This is the main leaf of an unpowered prosthetic foot. It carries the wearer from the ankle adapter to the toes.

Datum: where the leg's axis meets the adapter's seat plane, which falls 20° toward the toes. Distances ahead and behind are measured along that plane unless marked level.

- Adapter, on top: seat from 6 to 28 mm behind the datum; a rubber support 44 mm wide from 3.5 mm behind to 26 mm ahead.
- Two M6 bolts, 16 mm behind and 8 mm to each side, their heads on an aluminium clamp plate of 32 × 20 × 4 mm that lies under the leaf, centred between them; two 3 mm dowels, 11 mm behind and 17 mm to each side.
- Toe socket: 55.6 mm wide, 107 to 141 mm ahead (measured level), floor 36.1 mm below the datum, 3.5 mm high at its end and rising 1.8° rearward. A 0.6 mm sock lies around the leaf.
- A heel cushion is bonded underneath.
- Load: 1,471 N upward, 128 mm ahead (measured level), for two million wet steps.
- The two sides of the forefoot must bend separately.
- The maker presses thermosets but cannot make fibre laminates.
- 5,000 a year.

**This leaf does not meet its load.** At 88 mm from the push-off force its section is about 48 × 6.4 mm, and 1,471 × 88 × 6 / (48 × 6.4²) is about 400 MPa. Bakelite, the thermoset that the maker can press, breaks at 60 to 100 MPa. The part proves shape and fit and must not be walked on. The sections are those for a glass and carbon laminate, which has to be bought in.

The thickness falls from 7.6 mm under the adapter to 2.4 mm at the tips, which keeps the stress nearly even along the slope. A 2.5 mm slit makes two tongues. Its round end lies level with the datum, under the rubber support, where bending is already falling.

The mould opens square to the leaf's chord, with 2° of draft on the edges. Slit and holes are routed afterwards. The bolt holes are 6.6 mm and the dowel holes 3.15 mm, so the dowels do the locating.

The model, in CadQuery:

```python
"""Spring. The origin lies 43.5 mm straight below the brief's datum; toes point to -Y and up is +Z.
A place "along" is measured on the leaf's flat top, rearward from the datum."""

import math
import cadquery as cq

PAST = 80  # clear of the leaf, to both sides
SPRING_W, SPRING_REAR_W, SPRING_TIP_R, SPRING_TIP_Y, SPRING_REAR = 54, 48, 10, -137, 43
SPRING_T, SPRING_TIP_T, SPRING_SLOPE = 7.6, 2.4, 20  # thick under the adapter, and at the tips
SPRING_FULL, SPRING_THINNING, SPRING_TAPER = -11, 2.1, 1.8  # ahead of this place along it thins by these angles, on the slope and on the toe
SPRING_TAIL, SPRING_TAIL_TAPER = 28, 8  # along, where the tail begins
SPRING_TOE_Z, SPRING_TOP_Z, SPRING_UNDER_R, SPRING_OVER_R = 8, 43.5, 170, 175  # under the tongues, and on top at the leg's axis
SPRING_CHORD, SPRING_DRAFT = 15, 2  # the slope from tips to tail; its mould opens square to that
SLIT_W, SLIT_ROOT = 2.5, 0  # the slit ends under the adapter, where the leaf's bending has fallen by half
BOLT_CLEAR_D = 6.6
BOLT_ALONG = 16
BOLT_PLACES = [(x, BOLT_ALONG) for x in (-8, 8)]  # x, along
DOWEL_CLEAR_D = 3.15
DOWEL_PLACES = [(x, 11) for x in (-17, 17)]
HOLE_CHAMFER = 0.3


def sin(degrees):
    return math.sin(math.radians(degrees))


def cos(degrees):
    return math.cos(math.radians(degrees))


def tan(degrees):
    return math.tan(math.radians(degrees))


def spring_top():
    """The plane of the leaf's flat top, on which the adapter stands; its origin is the brief's datum."""
    return cq.Plane((0, 0, SPRING_TOP_Z), (1, 0, 0), (0, -sin(SPRING_SLOPE), cos(SPRING_SLOPE)))


def on_spring(along, depth=0.0):
    """The y and z of a place along that plane, at a depth under it."""
    return spring_top().toWorldCoords((0, along, -depth)).toTuple()[1:]


def spring_side(lines, radius, past=10):
    """The (y, z) points of one side of the leaf, running past both ends. Each of its lines is a point and a slope; the first corner is a wide bend, from the second point to the third."""
    first, second = lines[0][2], lines[1][2]
    lines = [(tan(angle), z - y * tan(angle)) for y, z, angle in lines]
    places = [SPRING_TIP_Y - past, *((b[1] - a[1]) / (a[0] - b[0]) for a, b in zip(lines, lines[1:])), on_spring(SPRING_REAR)[0] + past]
    start, (y, z), *rest = [(y, slope * y + z) for y, (slope, z) in zip(places, (*lines, lines[-1]))]
    reach = radius * tan((second - first) / 2)
    bend = [(y - reach * cos(first), z - reach * sin(first)), (y + reach * cos(second), z + reach * sin(second))]
    return [start, *bend, *rest]


def spring_under():
    """Flat under the ball and then sloping; it thickens up to the middle of the rubber support."""
    full = on_spring(SPRING_FULL, SPRING_T)
    return spring_side([(SPRING_TIP_Y, SPRING_TOE_Z, 0), (*full, SPRING_SLOPE - SPRING_THINNING), (*full, SPRING_SLOPE)], SPRING_UNDER_R)


def spring_over():
    tail = on_spring(SPRING_TAIL)
    return spring_side([(SPRING_TIP_Y, SPRING_TOE_Z + SPRING_TIP_T, SPRING_TAPER), (*tail, SPRING_SLOPE), (*tail, SPRING_SLOPE - SPRING_TAIL_TAPER)], SPRING_OVER_R)


def between(under, over):
    """The band between two sides of the leaf."""
    return (
        cq.Workplane("YZ")
        .moveTo(*under[0])
        .lineTo(*under[1])
        .tangentArcPoint(under[2], relative=False)
        .lineTo(*under[3])
        .lineTo(*under[4])
        .lineTo(*over[4])
        .lineTo(*over[3])
        .lineTo(*over[2])
        .tangentArcPoint(over[1], relative=False)
        .lineTo(*over[0])
        .close()
        .extrude(PAST, both=True)
    )


SPRING_PLAN = cq.Plane((0, 0, SPRING_TOP_Z), (1, 0, 0), (0, -sin(SPRING_CHORD), cos(SPRING_CHORD)))
SPRING_TIP = round(SPRING_PLAN.toLocalCoords(cq.Vector(0, SPRING_TIP_Y, SPRING_TOE_Z + SPRING_TIP_T)).y)


def spring_outline(plane, grow=0.0):
    """The leaf seen square to its chord: widest at the tongues, and round at the tail."""
    tip = SPRING_W / 2 - SPRING_TIP_R, SPRING_TIP + SPRING_TIP_R
    tail = SPRING_REAR - SPRING_REAR_W / 2
    lean = math.degrees(math.atan2(tip[0], tail - tip[1]) - math.asin((SPRING_REAR_W / 2 - SPRING_TIP_R) / math.hypot(tip[0], tail - tip[1])))
    corner, round_end = SPRING_TIP_R + grow, SPRING_REAR_W / 2 + grow
    toe = tip[0] + corner * cos(lean), tip[1] + corner * sin(lean)
    flank = round_end * cos(lean), tail + round_end * sin(lean)
    return (
        plane.moveTo(-tip[0], SPRING_TIP - grow)
        .lineTo(tip[0], SPRING_TIP - grow)
        .tangentArcPoint(toe, relative=False)
        .lineTo(*flank)
        .threePointArc((0, SPRING_REAR + grow), (-flank[0], flank[1]))
        .lineTo(-toe[0], toe[1])
        .tangentArcPoint((-tip[0], SPRING_TIP - grow), relative=False)
        .close()
    )


def leaf():
    """Its edge leans in toward the top, for the mould."""
    depth = 3 * SPRING_T
    plane = cq.Workplane(SPRING_PLAN).workplane(offset=-depth)
    return (
        spring_outline(plane, depth * tan(SPRING_DRAFT))
        .extrude(2 * depth, taper=SPRING_DRAFT)
        .intersect(between(spring_under(), spring_over()))
    )


slit = (
    cq.Workplane(spring_top())
    .pushPoints([(0, SPRING_TIP)])
    .slot2D(2 * (SLIT_ROOT - SPRING_TIP), SLIT_W, 90)
    .extrude(SPRING_W, both=True)
)

spring = (
    leaf()
    .cut(slit)
    .copyWorkplane(cq.Workplane(spring_top()))
    .pushPoints(BOLT_PLACES)
    .cskHole(BOLT_CLEAR_D, BOLT_CLEAR_D + 2 * HOLE_CHAMFER, 90, depth=2 * SPRING_T)
    .pushPoints(DOWEL_PLACES)
    .cskHole(DOWEL_CLEAR_D, DOWEL_CLEAR_D + 2 * HOLE_CHAMFER, 90, depth=2 * SPRING_T)
)

result = spring
```
